- Carries waste water by gravity from a wet chamber to the back of the machine, where the site connects its 50 mm drain pipe.
- Datum: the outlet's axis at the rear panel's inner face.
- Inlet: the PVC socket of a pipe union, facing down, 50.1 mm bore and 31 mm deep. Its inner shoulder is 260 mm above the datum and 675 mm in front of it, in the same upright plane.
- Outlet: through a 15 mm thick PVC flange with a 50.5 mm bore, then a 52 mm hole in the 3 mm panel. Leave at least 35 mm outside for the site's connection.
- A service box hangs 140 mm above the datum over the last 325 mm; a drip tray's rim is 64 mm below it.
- Flow: at most 8 L/min, from four lines of 2 L/min. Deionised water, 20 to 25 °C.
- No water may stand in the line, and joints inside the machine should be few.
- Quantity: 80 a year.

Water has to turn from straight down to nearly level and still run out completely. I bend one length of 50 mm PVC pipe hot, so there is no elbow and no joint between the union and the rear flange. PVC can be cemented into the one and welded to the other.

The site's connection sets the diameter. The flow doesn't: with a 2.4 mm wall the bore is 45.2 mm, and at a fall of 1 degree its 1,605 mm² can carry about 64 L/min (Manning's formula, n = 0.01), eight times the 8 L/min that come.

From the union the pipe goes straight down for 101 mm, of which the socket takes 31 mm. The bend has a radius of 150 mm, three diameters, to keep the thin wall from flattening. It turns 89 degrees instead of 90, so the long leg falls 1 degree toward the outlet. The flange's 0.5 mm of play takes up that tilt.

The long leg passes well under the service box and over the drip tray. It ends 37 mm outside the panel, as a plain spigot for the site's drain.

CAD program (CadQuery, mm):

```python
"""Drain pipe.

The origin is the middle of its upper end, with z up and y toward the rear panel; the brief's datum lies at y = 675, z = -260.
"""

import math
import cadquery as cq

INDEXER_DEPTH = 775
PROCESS_DEPTH = 1350
DEPTH = INDEXER_DEPTH + PROCESS_DEPTH
AISLE_Y = INDEXER_DEPTH + PROCESS_DEPTH / 2  # axis of the aisle robot
UNIT_BEARER_Z = 860  # seats of the scrub units on their bearers
UNIT_T = 20
EXHAUST_AT = (0, 97)
EXHAUST_D = 63
DRAIN_D = 50
STUB_END = -400  # drain and exhaust end under the drives, where a hand reaches their unions
WASTE_Z = 200
PIPE_WALL = 2.4
PIPE_OUT = 40
WASTE_FALL, PIPE_BEND = 1, 3  # degrees toward the outlet; radius of the bend in diameters
PIPE_JOINT_Z, PIPE_GAP = UNIT_BEARER_Z + UNIT_T + STUB_END, 20
WASTE_PIPES = {"Drain pipe": (DRAIN_D, AISLE_Y), "Short exhaust pipe": (EXHAUST_D, AISLE_Y + EXHAUST_AT[1]), "Long exhaust pipe": (EXHAUST_D, AISLE_Y - EXHAUST_AT[1])}


def waste_legs(diameter, y):
    """The bend's radius and both straight lengths of a pipe that comes down at y and falls to the utility panel."""
    fall, radius = math.radians(WASTE_FALL), PIPE_BEND * diameter
    corner_z, tangent = WASTE_Z + (DEPTH - y) * math.tan(fall), radius * math.tan(math.pi / 4 - fall / 2)
    return radius, PIPE_JOINT_Z - PIPE_GAP - corner_z - tangent, (DEPTH - y) / math.cos(fall) + PIPE_OUT - tangent


def waste_pipe(diameter, y):
    """From its upper end down, then rearward."""
    radius, down, along = waste_legs(diameter, y)
    turn = math.radians(90 - WASTE_FALL)
    bend_mid, bend_end = [
        (radius - radius * math.cos(a), -down - radius * math.sin(a)) for a in (turn / 2, turn)
    ]
    path = (
        cq.Workplane("YZ")
        .lineTo(0, -down)
        .threePointArc(bend_mid, bend_end)
        .polarLine(along, -WASTE_FALL)
    )
    return cq.Workplane("XY").circle(diameter / 2).circle(diameter / 2 - PIPE_WALL).sweep(path)


result = waste_pipe(*WASTE_PIPES["Drain pipe"])
```
